Track wheels run in pairs on the inside of a rubber track and carry the machine. Datum: the track's middle plane, on the wheel shaft's axis.

- The track's inner face is 80 mm from the axis.
- Its guide horns reach out to 58 mm from the datum; the wheel runs outside them.
- The shaft has a 24.04 mm seat from 64 to 80 mm, with a collar's face at 64 mm. From 84 to 115 mm it is threaded M20.
- A 37 mm washer, 3 mm thick, and a lock nut, 24 mm high and 30 mm across flats, hold the wheel endways. They need room for a socket.
- Load on one wheel: 6 kN on a ridge, with side knocks from the horns.
- Sand and mud grind between wheel and track.
- 3,600 a year.

At 3,600 a year a forging die pays, and it gives the dished shape with little left to turn. C45 lets the tread be hardened against sand.

The wheel is 160 mm in diameter, with a tread 34 mm wide between its chamfers to spread the load on the rubber. Its 8 mm web lies at the inner face, so the dish opens outward and leaves room for nut and socket. The dish has 7° of draft and 4 mm fillets, and ends in a 7 mm lip.

The hub is 20 mm long. It reaches 4 mm past the end of the shaft's seat, so the nut clamps the hub and not the shaft's step. Its 44 mm diameter carries the whole washer. The 24 mm bore is a press fit.

A 3 mm chamfer on the inner edge helps stray horns slide past.

The part in FreeCAD (millimetres):

```python
"""Road wheel. z runs outward along the shaft from the wheel's inner face, which lies 64 mm from the track's middle plane."""

import math
import FreeCAD as App
import Part
from FreeCAD import Vector

LEAD_IN = 1
WHEEL_D = 160
WHEEL_W = 38
WHEEL_WEB, WHEEL_LIP, WHEEL_HUB_D, WHEEL_HUB_L, WHEEL_DRAFT = 8, 7, 44, 20, 7
WHEEL_FILLET, WHEEL_CHAMFER = 4, 3
WHEEL_BORE = 24


def slope(degrees):
    return math.tan(math.radians(degrees))


def dish(diameter):
    """The forged hollow of a wheel, as (radius, z) from the hub's face to the lip."""
    lip, lean = diameter / 2 - WHEEL_LIP, slope(WHEEL_DRAFT)
    return [(WHEEL_HUB_D / 2, WHEEL_HUB_L), (WHEEL_HUB_D / 2 + (WHEEL_HUB_L - WHEEL_WEB) * lean, WHEEL_WEB),
            (lip - (WHEEL_W - WHEEL_WEB) * lean, WHEEL_WEB), (lip, WHEEL_W)]


diameter = WHEEL_D

r, bore = diameter / 2, WHEEL_BORE / 2
*hollow, (lip, _) = dish(diameter)
wall = lip - LEAD_IN * slope(WHEEL_DRAFT)  # where the lip's inner chamfer meets the forged wall
section = [(bore, LEAD_IN), (bore, WHEEL_HUB_L - LEAD_IN), (bore + LEAD_IN, WHEEL_HUB_L), *hollow,
           (wall, WHEEL_W - LEAD_IN), (wall + LEAD_IN, WHEEL_W), (r - LEAD_IN, WHEEL_W),
           (r, WHEEL_W - LEAD_IN), (r, WHEEL_CHAMFER), (r - WHEEL_CHAMFER, 0), (bore + LEAD_IN, 0)]
points = [Vector(x, 0, z) for x, z in section]
face = Part.Face(Part.makePolygon(points + points[:1]))
part = face.revolve(Vector(0, 0, 0), Vector(0, 0, 1), 360)
corners = [e for e in part.Edges
           if isinstance(e.Curve, Part.Circle) and abs(e.Curve.Center.z - WHEEL_WEB) < 0.001]
part = part.makeFillet(WHEEL_FILLET, corners)

result = part
Part.show(result)
```
